Under one side of a lift platform a roller must run lengthwise and stay captive, so that the platform can't lift off. The roller is 62 mm in diameter; its axis lies 40 mm below a flat side tube and travels from 22 to 420 mm behind the track's front end. Measured inward from a 5 mm side skirt, whose deep part is 690 mm long, the roller spans 16 to 41 mm and its axle ends at 11 mm. Under an off-centre load the axle's end should be guided after 2 mm. The roller pushes up with as much as 7 kN. Lowered, the platform rests with 4.5 kN on a pad 80 mm below the tube, its middle 50 mm from the front end and 25 mm inward from the skirt. A 50 mm hole in the skirt, 230 mm from the front, gives a view of the roller and is closed by a plug. Thirty a year.

A channel with its back to the skirt does every job at once: the top flange takes the roller's push, the bottom one stops lift-off and meets the pad, and the web guides the axle. It is 80 mm high and 45 mm wide, and is milled from S355 flat bar 80 x 50, sawn to the skirt's 690 mm.

Rolled channel won't do: the flanges of a U 80 thin out to about 6 mm at their edges, too little to mill them parallel at 8 mm. So a groove 64 mm wide and 36 mm deep is milled along the bar. That leaves the roller 2 mm of play and the flanges 8 mm thick. The side tube backs the top flange against the 7 kN. On the bottom one, 4.5 kN acts 16 mm from the web; if 80 mm of flange share it, that is about 85 MPa. The running faces stay unpainted.

The web is 9 mm thick, where a standard U 80 has 6 mm, and puts its inner face 2 mm from the axle's end. The 50 mm inspection hole would catch that end as it slides past, so it is countersunk by 3 mm from inside. The plug can end below the surface.

The part in build123d (millimetres):

```python
"""Far track. x runs rearward from the middle of its length, y up from the roller's axis, z inward from the skirt."""

from build123d import *

TRACK = (80, 45, 8)
TRACK_WEB = 9
DECK_X = 380
UPPER_TRACK_L = 690
PLUG_X, PLUG_D = 610, 50
PLUG_SINK = 3  # the hole's countersink, and how far the plug stays below the web that guides the stub axle
PLUG_AT = PLUG_X - DECK_X - UPPER_TRACK_L / 2
LOW = (Align.CENTER, Align.CENTER, Align.MIN)
CUT = Mode.SUBTRACT


def channel(length, flange=TRACK[2]):
    """Channel along x: its back lies on z = 0, its flanges point toward +z. As a roller track it has them milled parallel inside."""
    high, wide, _ = TRACK
    with BuildPart() as part:
        Box(length, high, wide, align=LOW)
        with Locations((0, 0, TRACK_WEB)):
            Box(length, high - 2 * flange, wide, align=LOW, mode=CUT)
    return part.part


with BuildPart() as part:
    add(channel(UPPER_TRACK_L))
    with Locations((PLUG_AT, 0, TRACK_WEB)):
        CounterSinkHole(PLUG_D / 2, PLUG_D / 2 + PLUG_SINK, counter_sink_angle=90)

result = part.part
```
